The forearm of our painting robot is aluminium, and a lip seal would soon wear a groove in it. Design the sleeve that the lip runs on.

z = 0 is the outer face of the forearm's bearing. From there the forearm has a land of 80.05 mm diameter up to a shoulder at z = 19. The seal is made for a 90 mm shaft and fills z = 4 to 16. It keeps grease in and paint mist out.

The joint rolls 88° each way, at up to 60 rpm, so the lip keeps crossing the same stretch. The hall is between 5 and 40 °C. Solvent wets the outer end. The sleeve has to stay put by itself, and its fit must not leak. We need 150 a year.

Both diameters are given: 80 mm inside and 90 outside, a 5 mm wall. What remains is the surface, the fit and the length.

Lip wear asks for a hard face and the solvent for one that does not rust, so I choose 420 stainless, which hardens where 304 would not. It is turned from hollow bar, hardened, then ground outside and in. The outside is plunge-ground: a wheel that travels along leaves a fine spiral, which pumps grease past the lip.

The bore of 80.00 on a land of 80.05 is a press fit that holds and seals without glue. Aluminium shrinks more than steel in the cold, but from 20 to 5 °C that takes only about 0.016 of the 0.05 mm.

At 17 mm long it sits against the shoulder and covers z = 2 to 19, so the seal has 2 and 3 mm to spare. A chamfer leads it onto the land. The forearm goes in through the fitted seal from outside, so the end at z = 2 has to spread the lip. A 0.5 mm chamfer is too small for that and leaves a corner that can cut it, and a seal that also has a dust lip asks for a radius of 1 mm. So the outer edge of that end is rounded to 1 mm and polished; the rounding ends at z = 3, still 1 mm short of the seal.

The part in build123d (millimetres):

```python
"""Roll seal sleeve. z = 0 is its inner end, 2 mm out from the bearing's outer face; z runs outward to the forearm's shoulder."""

from build123d import *

EDGE = 0.5  # lead-in
ROLL_SLEEVE = (80, 90, 17)
LIP_EDGE = 1  # radius of the edge that spreads the seal's lip; polished


def broken(outside, inside=(), edge=EDGE):
    """The half section (radius, z) of a turned piece, from its steps (diameter, z), with its square edges chamfered, save those with a blend."""
    inside = inside or [(0, outside[0][1]), (0, outside[-1][1])]
    loop = [Vector(d / 2, z) for d, z, *_ in [*outside, *inside[::-1]]]
    blended = [(d / 2, z) for d, z, *blend in outside if blend]
    points = []
    for before, here, after in zip(loop[-1:] + loop, loop, loop[1:] + loop[:1]):
        a, b = here - before, after - here
        if edge and here.X and (here.X, here.Y) not in blended and a.normalized().cross(b.normalized()).Z > 0.9:
            size = min(edge, 0.45 * a.length, 0.45 * b.length)
            points += [here - a.normalized() * size, here + b.normalized() * size]
        else:
            points.append(here)
    return [(p.X, p.Y) for p in points]


def steps(start, *runs):
    """A stepped outline that begins at z = start; each run is a diameter and the z at which it ends."""
    ends = [start, *(z for _, z in runs)]
    return [(d, z) for (d, _), pair in zip(runs, zip(ends, ends[1:])) for z in pair]


def half_section(outside, inside=(), edge=EDGE):
    with BuildSketch(Plane.XZ) as section:
        Polygon(*broken(outside, inside, edge), align=None)
        for d, z, blend in (row for row in outside if len(row) == 3):
            fillet(section.vertices().sort_by_distance((d / 2, z))[0], blend)
    return section.sketch


ROLL_SLEEVE_SECTION = half_section([(ROLL_SLEEVE[1], 0, LIP_EDGE), ROLL_SLEEVE[1:]], steps(0, ROLL_SLEEVE[::2]))

with BuildPart() as ring:
    revolve(ROLL_SLEEVE_SECTION, Axis.Z)

result = ring.part
```
